For the crate gripper we need the long jaw that presses on four crates at once, each 300 mm wide. Measure x from the jaw's middle and y from the tool flange, downwards negative.

Two air cylinders push it at x = ±360, y = −365, each with 1,180 N against the crates; their rods end in M10 threads. Two guide brackets, 20 mm thick, stand upright on its back at x = ±238.5, from y = −546 to −440. They take all tipping and must stand square; each has M6 threads at y = −455, −490 and −525. The front carries three rubber pads of 260 × 90 mm, centred at x = −390, 0 and 390, y = −493. Customers may want to screw on other pads. The jaw moves at every grip, so keep it light. We make 800 a year.

Pads and brackets need a band only 110 mm high, but the cylinders push 73 mm above it. A plate with two ears does both: 1,060 mm long, with ears 120 mm wide round the rods. It is laser cut from 15 mm 6061-T6, which keeps the moving mass down.

Between the cylinders the plate bends. With 785 N on each pad, the moment in the middle is at most 1,178 × 0.36 − 785 × 0.39 = 118 N m. On the section there, less a 7 mm hole, that is about 31 MPa.

Cut plate isn't flat enough to set the brackets square, so two seats, 24 mm wide and 1 mm deep, are milled across the back in one set-up. Screws pass from the front through 7 mm holes for the brackets and 11 mm holes for the rods. Nine more 7 mm holes are there for other pads.

The part in CadQuery (millimetres):

```python
"""Side jaw."""

import cadquery as cq

SIDES = (-1, 1)
GRIP_PLATE = 12
RAM_Z = -365
RAMS = (-360, 360)
HANGER = 185
LENGTH = 1060
LOW, HIGH = -548, -438
EAR = 60
CHEEK = 106
GUIDE = -472
JAW_THICK = 15
CARRIAGE = (104, 48, 40)
CHEEK_TOP = 32
CHEEK_THICK = 20
CHEEK_WEB = 15
JAW_SEAT = 1

MIDDLE = (LOW + HIGH) / 2
SPARE_HOLES = [*((70 * k, HIGH - 12) for k in range(-2, 3)), *((s * x, MIDDLE) for s in SIDES for x in (170, 400))]  # in the side jaws, for other pads

# How far from the jaw's middle its cheeks, which are the guide brackets, carry the guides' rails.
cheek_face = HANGER + GRIP_PLATE / 2 + CARRIAGE[2]
# The middles of the cheeks, along the jaw.
cheek_seats = [s * (cheek_face + CHEEK_WEB / 2) for s in SIDES]
levels = [CHEEK_TOP - 15 - k * (CHEEK - 36) / 2 for k in range(3)]
cheek_holes = [(x, GUIDE + y) for x in cheek_seats for y in levels]

# The blank, with an ear for each ram
top = RAM_Z + 27
ears = [p for x in RAMS for p in ((x - EAR, HIGH), (x - EAR, top), (x + EAR, top), (x + EAR, HIGH))]
blank = (
    cq.Workplane("XY")
    .polyline([(-LENGTH / 2, LOW), (-LENGTH / 2, HIGH), *ears, (LENGTH / 2, HIGH), (LENGTH / 2, LOW)])
    .close()
    .extrude(JAW_THICK)
)
blank = blank.edges("|Z and (<X or >X)").fillet(6)
blank = blank.edges("|Z and >Y").fillet(10)
blank = (
    blank.edges("|Z")
    .filter(lambda e: abs(e.Center().y - HIGH) < 0.01 and abs(e.Center().x) < LENGTH / 2 - 20)
    .fillet(12)
)

# Seats for the cheeks
seats = (
    cq.Workplane("XY")
    .pushPoints([(x, MIDDLE) for x in cheek_seats])
    .rect(CHEEK_THICK + 4, HIGH - LOW + 2)
    .extrude(JAW_SEAT)
)

# Holes for other pads, the cheeks and the rams' rods
screws = cq.Workplane("XY").pushPoints(SPARE_HOLES + cheek_holes).circle(7 / 2).extrude(JAW_THICK)
rods = cq.Workplane("XY").pushPoints([(x, RAM_Z) for x in RAMS]).circle(11 / 2).extrude(JAW_THICK)

result = blank.cut(seats).cut(screws).cut(rods)
```
